Design the foot of a lifting machine's column. The column is a steel tube, 160 mm outside with a 4 mm wall, standing on the foot's centre. Below lies a flat round plate, 350 mm across and 12 mm thick, with a 240 mm opening in its middle and eight M10 threads on a 310 mm circle, the first at 22.5° from the base's centre line.

Four upright gussets, 5 mm thick, stand at 45°, 135° and so on; they reach 80 mm out from the tube. The column brings a tipping moment of up to 12.4 kN m from any direction. A dealer must be able to take the column off with a spanner. Indoors, dusty, 300 a year.

The moment comes from any side, so the foot is a plain disc. The worst bolt takes 4 × 12.4 / (8 × 0.31) = 20 kN. I cut the disc by laser from 12 mm S355, 350 mm across to match the plate below, and weld it to the tube and gussets.

Plate alone would not do. One bolt's share of it, bent over the 75 mm to the tube, is only 63 mm wide there and would see about 990 MPa. The gussets have to carry that, and each bolt has one beside it. On the side that is pressed down they also bridge the 40 mm from the tube to the steel of the plate below.

The eight holes are 12 mm, which gives M10 bolts 2 mm of freedom to find their threads, and 14 mm of steel remains outside them. They sit midway between the gussets' lines and the centre lines, so a spanner gets in. The middle has a 145 mm bore; the tube's whole wall still lands on steel.

The part in CadQuery (millimetres):

```python
"""Foot flange."""

import cadquery as cq

FLANGE_D, FLANGE_T = 350, 12
FLANGE_BORE = 145
FOOT_CIRCLE = 310
FOOT_BOLTS = 8
bore = FLANGE_BORE
hole = 12

result = (
    cq.Workplane("XY")
    .circle(FLANGE_D / 2)
    .circle(bore / 2)
    .extrude(FLANGE_T)
    .faces(">Z")
    .workplane(origin=(0, 0, FLANGE_T))
    .polarArray(FOOT_CIRCLE / 2, 360 * 0.5 / FOOT_BOLTS, 360, FOOT_BOLTS)
    .hole(hole)
)
```
